- Closes the open end of a robot's waist housing and carries the bearing on which the torso tilts, opposite the drive.
- Datum: the housing's end face, x = 0, on the tilt axis, x outward.
- Housing: 106 mm outside, stepped down to 102.98 mm over its last 2.5 mm. Three M3 threads, 7 mm deep, on a 97 mm circle.
- Swinging plate: inner face at x = 4, 10 mm thick.
- Bearing in that plate: 45 × 55 × 6 mm, from x = 4 to 10. Behind it the plate is open, 49 mm wide.
- The drive on the far side already fixes the axis endways.
- Load: 2.7 kN across the axis at worst.
- Motion: -15 to 45°, up to 90°/s.
- One per robot, 200 robots a year.

Lid and journal are one turned piece, so the bearing seat runs true to the surface that centres the lid. The material is 7075, hard enough for a bearing ring that may creep on it.

The lid is 3 mm thick and leaves 1 mm to the swinging plate. A 2.3 mm skirt with a 103 mm bore fits over the housing's step. The skirt takes the cross load, and the three countersunk M3 screws keep the lid from tipping off.

Inside the journal the lid runs solid across the middle, at its full 3 mm. As a plain ring with a 20 mm hole there, it wouldn't close the housing.

The journal is 44.985 mm across, a sliding fit, and its shoulder stops 0.5 mm short of the bearing. The inner ring can therefore float, and it doesn't fight the drive over the axis's end position.

The journal is hollow with a 2 mm wall. With 2.7 kN at the bearing's middle, 4 mm from the lid, bending stress is about 4 MPa. It ends at x = 13, inside the plate's outer face.

The model, in build123d:

```python
"""Pitch cover. z = 0 is the housing's end face, and z points outward: it is the x of the datum."""

import math
from build123d import *

PITCH_D = 106
YOKE_T = 10
IDLER = (45, 55, 6)  # bearing 6709 opposite each tilt drive
LEAD_IN = 0.4
SLIDING = 0.015
METRIC = {2: (0.4, 2.4, 3.8, 4.4), 2.5: (0.45, 2.9, 4.5, 5.2), 3: (0.5, 3.4, 5.5, 6.2), 4: (0.7, 4.5, 7, 7.8), 5: (0.8, 5.5, 8.5, 9.5), 6: (1, 6.6, 10, 11),
          8: (1.25, 9, 13, 14.5), 10: (1.5, 11, 16, 17.5), 16: (2, 17.5, 24, 26)}
Z = Vector(0, 0, 1)


def facing(way, *points):
    """Places whose z points along way: mouths of holes, and seats of screw heads."""
    return [Plane(p, z_dir=way).location for p in points]


def bolt_circle(number, across, z, way, start=0):
    turns = [math.radians(start + 360 * k / number) for k in range(number)]
    return facing(Z * way, *[(across / 2 * math.cos(t), across / 2 * math.sin(t), z) for t in turns])


def half_section(*points):
    """The outline (r, z) of a round piece."""
    return Face(Wire.make_polygon([(r, 0, z) for r, z in points]))


def spun(*points):
    return Solid.revolve(half_section(*points), 360, Axis.Z)


def sunk_hole(d, depth, above=0):
    """A clearance hole with the countersink of ISO 10642."""
    r, head = METRIC[d][1] / 2, 1.12 * d
    return spun((0, above), *[(head, above)] * bool(above), (head, 0), (r, r - head), (r, -depth), (0, -depth))


def cut(places, cutter):
    with Locations(*places):
        add(cutter, mode=Mode.SUBTRACT)


PITCH_COVER_PCD = 97
PITCH_SPIGOT_D, PITCH_SPIGOT_L = 103, 2.5  # the cover's skirt is centred on it


def idler_stub(start, end):
    """The hollow journal of an idler bearing, from its shoulder round to its bore. The inner ring floats on it, since the drive's crossed roller holds the axis endways."""
    seat, shoulder = (IDLER[0] - SLIDING) / 2, start + 0.5
    return [(seat + 1.3, start), (seat + 1.3, shoulder), (seat, shoulder), (seat, end - LEAD_IN), (seat - LEAD_IN, end), (seat - 2, end), (seat - 2, start)]


def pitch_cover_profile():
    """It starts and ends on the axis, so that the lid closes the housing."""
    r, skirt = PITCH_SPIGOT_D / 2, 0.2 - PITCH_SPIGOT_L
    return [(0, 0), (r, 0), (r, skirt + LEAD_IN), (r + LEAD_IN, skirt), (PITCH_D / 2, skirt), (PITCH_D / 2, 3), *idler_stub(3, 3 + YOKE_T), (0, 3)]


with BuildPart() as cover:
    revolve(half_section(*pitch_cover_profile()), Axis.Z)
    cut(bolt_circle(3, PITCH_COVER_PCD, 3, 1, 60), sunk_hole(3, 3))

result = cover.part
```
